Needed: the moving member of a small air valve in a swimmer's leg socket, 50 a year. It lets air out at about 8 kPa and shuts tight under 0.2 bar of suction.

Zero is the seat's face, counting outward. The seat is the rim of an 8.5 mm hole in the floor of a 12 mm chamber. The cap closes the chamber at 14 mm; it has a 4.6 mm guide hole, 3 long, whose outer face is at 17. A silicone ring, 10 mm outside, 4.6 inside and 1 thick, does the sealing.

A spring, 7 mm outside with 0.5 wire, bears on the cap and needs a length of 11.35 to give its 0.45 N. Lift must end at 2 mm. When the cap is unscrewed, it pulls on an M3 screw in the outer end after 0.8 mm of play. Sea and pool water.

At this size a stem with a tapped end wants metal, and salt water wants 316. It is turned in two chuckings and passivated.

The silicone ring is stretched over a 5.8 mm bead into a 5 mm neck. The neck sits so that the spring bends the ring's rim by 0.15 mm on the seat. The 10 mm head stands 0.3 mm behind the ring, so a light spring is enough to seal. Suction presses the rim harder until the head backs it.

The head is 1.5 mm thick and ends at 2.65 mm, which leaves the spring its 11.35. A 5.4 mm shank centres the spring. It steps down to the 4.5 mm stem at 12 mm, and this shoulder meets the cap after 2 mm of lift.

The stem ends at 17.8 mm, 0.8 beyond the guide: the play under the screw. The M3 hole is 6 mm deep.

The model, in CadQuery:

```python
"""Valve poppet. z points outward, and the seat's face lies at z = 14, so every height here is 14 more than when counted from the seat."""

import cadquery as cq

VALVE_GRIP = 15
VALVE_PITCH = 1
VALVE_SEAT = 14
NUT_H = 4.5
NUT_GAP = 0.5
CAP_THREAD = 6.5
CAP_GUIDE_L = 3
CAP_Z = VALVE_GRIP + NUT_H + NUT_GAP
CAP_ROOM = CAP_Z + CAP_THREAD + 1.5 * VALVE_PITCH  # the cap is screwed tight on the housing's end
WELL_Z = CAP_ROOM + CAP_GUIDE_L
SEAL_T = 1
SEAL_FLEX, SEAL_RELIEF = 0.15, 0.3  # the spring bends its free rim on the seat; suction draws the poppet on, until its head backs the rim
POPPET_NECK, POPPET_BEAD, POPPET_HEAD, POPPET_HEAD_T, POPPET_GUIDE, POPPET_STEM = 5, 5.8, 10, 1.5, 5.4, 4.5
POPPET_SCREW_D = 3
POPPET_TAP = 6
POPPET_PLAY = 0.8
POPPET_Z = VALVE_SEAT + SEAL_T - SEAL_FLEX
POPPET_END = WELL_Z + POPPET_PLAY
LIFT = 2
SPRING_Z = POPPET_Z + SEAL_RELIEF + POPPET_HEAD_T


def turned(*corners):
    """A solid turned about z from a half section through corners (r, z)."""
    return cq.Workplane("XZ").polyline(corners).close().revolve(360, (0, 0, 0), (0, 1, 0))


def poppet_outside():
    bead, neck, head = POPPET_BEAD / 2, POPPET_Z - SEAL_T, POPPET_Z + SEAL_RELIEF
    return [(bead - 0.4, neck - 1), (bead, neck - 0.6), (bead, neck), (POPPET_NECK / 2, neck), (POPPET_NECK / 2, POPPET_Z), (bead, POPPET_Z), (bead, head),
            (POPPET_HEAD / 2, head), (POPPET_HEAD / 2, SPRING_Z), (POPPET_GUIDE / 2, SPRING_Z), (POPPET_GUIDE / 2, CAP_ROOM - LIFT), (POPPET_STEM / 2, CAP_ROOM - LIFT),
            (POPPET_STEM / 2, POPPET_END - 0.3), (POPPET_STEM / 2 - 0.3, POPPET_END)]


outside = poppet_outside()
poppet = (
    turned((0, outside[0][1]), *outside, (0, POPPET_END))
    .faces(">Z").workplane(origin=(0, 0, POPPET_END))
    .hole(POPPET_SCREW_D, POPPET_TAP)  # M3
)

result = poppet
```
